- Holds a micro servo that swings a shutter under a sand hopper's outlet, close above a table.
- Datum: outlet axis, at the hopper's flat downward seat. The robot's middle lies toward −y.
- Hopper: pilot holes for 2.9 mm screws at (±10, 0), 10 mm deep. The seat reaches y = ±6.5. A 10 mm spout passes down to z = −21.6.
- Servo shaft: at (0, −17), pointing down. Its horn face lies 15.6 mm below the flange's mounting face. The shutter's top is on the horn face and must be 1 mm under the spout.
- Servo body: x −6.1 to 16.7, 12.2 mm wide, lead attached. Flange holes at x = −8.6 and 19.2.
- Table at z = −32.3; shutter underside at −24.6. If the robot is tipped outward, this part must land first, with up to 10 N. It must pass over sand 3 mm high.
- Servo stall 0.2 N m.
- 20 a year.

The heights settle the thickness: 21.6 + 1 − 15.6 = 7 mm from seat to servo flange. One plate of that thickness sets the shutter's gap, with no adjustment.

A 10.3 mm bore centres the plate on the spout, and two screws pull it up to the seat. The servo's fork is open toward the robot's middle, so the servo slides in sideways with its lead attached. Its stall torque puts 0.2 / 0.0278 = 7.2 N on each flange screw.

A tapered skid stands at y = 13, outboard of the outlet, and ends 3.5 mm above the table. That clears the sand and is 4.2 mm lower than the shutter, so the skid lands first. Its load acts 6.5 mm beyond the seat's edge, so it levers on the screws at y = 0 with about 5 N each.

It is printed in PETG with the seat face down and the skid up. The face that sets the gap comes out flat, and no support is needed.

The model, in OpenSCAD:

```openscad
/*
Gate bracket. Goes over the spout and is screwed up against the hopper's seat. The servo slides into its fork from the side, lead and all.
If the full hopper is pressed down, the skid meets the table after 3.5 degrees, before the shutter can.
The origin is on the outlet's axis, in the face that takes the servo's flange: 7 mm below the seat, which is the brief's datum.
*/

$fn = 96;
eps = 0.01;

M3_CLEAR = 3.4;
PILOT_2 = 1.6;
WHEEL_D = 65;
AXLE_Z = WHEEL_D / 2;
GEARBOX_H = 22.4;
SHEET = 3;
DECK_GAP = 30;
LOWER_Z = AXLE_Z + GEARBOX_H / 2;
LOWER_TOP = LOWER_Z + SHEET;
UPPER_Z = LOWER_TOP + DECK_GAP;
UPPER_TOP = UPPER_Z + SHEET;
SERVO_BODY = [[-6.1, 16.7], [-6.1, 6.1], [-15.9, 6.8]];
SERVO_HOLES = [-8.6, 19.2];
SERVO_PLAY = 0.3;
SERVO_SEAT = [-12, 22.6];
HORN_FACE = 15.6;
HOPPER_H = 158;
HOPPER_RIM = UPPER_TOP + 89;
OUTLET_Z = HOPPER_RIM - HOPPER_H;
SPOUT_D = 10;
GATE_ARM = 17;
GATE_GAP = 1;
SHUTTER_TOP = OUTLET_Z - GATE_GAP;
GATE_Z = SHUTTER_TOP + HORN_FACE;
GATE_T = 7;
GATE_PAD = [28, 8];
GATE_BOLTS = [[-10, 0], [10, 0]];
SKID_Y = 13;
SKID_D = [10, 6];
SKID_Z = 3.5;

body_x = SERVO_BODY[0];
body_y = SERVO_BODY[1];
mouth = body_y[0] - GATE_ARM;
back = body_y[1] + SERVO_PLAY - GATE_ARM;
skid = GATE_Z - SKID_Z;

corner_r = 2;
mouth_chamfer = 0.8;
spout_r = SPOUT_D / 2 + 0.15;
spout_chamfer = 0.5;
tip_r = 2;

module outline() {
    // Rounds the outer corners and the one inner corner alike
    offset(r = corner_r) offset(r = -2 * corner_r) offset(delta = corner_r)
        polygon([
            [SERVO_SEAT[0], mouth],
            [SERVO_SEAT[1], mouth],
            [SERVO_SEAT[1], back + 3],
            [GATE_PAD[0] / 2, GATE_PAD[1] / 2],
            [SKID_D[0] / 2, SKID_Y + SKID_D[0] / 2 + 1],
            [-SKID_D[0] / 2, SKID_Y + SKID_D[0] / 2 + 1],
            [-GATE_PAD[0] / 2, GATE_PAD[1] / 2],
            [-GATE_PAD[0] / 2, back + 3]
        ]);
}

// The fork's slot, with its mouth chamfered
module servo_slot() {
    left = body_x[0] - SERVO_PLAY;
    right = body_x[1] + SERVO_PLAY;
    flare = mouth_chamfer + eps;
    polygon([
        [left, back],
        [left, mouth + mouth_chamfer],
        [left - flare, mouth - eps],
        [right + flare, mouth - eps],
        [right, mouth + mouth_chamfer],
        [right, back]
    ]);
}

module plate() {
    difference() {
        linear_extrude(GATE_T)
            difference() {
                outline();
                servo_slot();
                circle(spout_r);
                for (p = GATE_BOLTS)
                    translate(p) circle(d = M3_CLEAR);
                for (x = SERVO_HOLES)
                    translate([x, -GATE_ARM]) circle(d = PILOT_2);
            }
        // Lead-in for the spout
        translate([0, 0, GATE_T - spout_chamfer - eps])
            cylinder(h = spout_chamfer + 2 * eps,
                     r1 = spout_r - eps, r2 = spout_r + spout_chamfer + eps);
    }
}

// Tapered leg with a rounded tip; its root is sunk 1 mm into the plate
module skid_leg() {
    taper = atan((SKID_D[0] - SKID_D[1]) / 2 / skid);
    arc_x = SKID_D[1] / 2 + tip_r * tan(taper) - tip_r / cos(taper);
    steps = 24;
    rotate_extrude()
        polygon(concat(
            [[0, -skid]],
            [for (i = [0 : steps])
                let (a = -90 + (90 - taper) * i / steps)
                [arc_x + tip_r * cos(a), -skid + tip_r + tip_r * sin(a)]],
            [[SKID_D[0] / 2, 0], [SKID_D[0] / 2, 1], [0, 1]]
        ));
}

union() {
    plate();
    translate([0, SKID_Y, 0]) skid_leg();
}
```
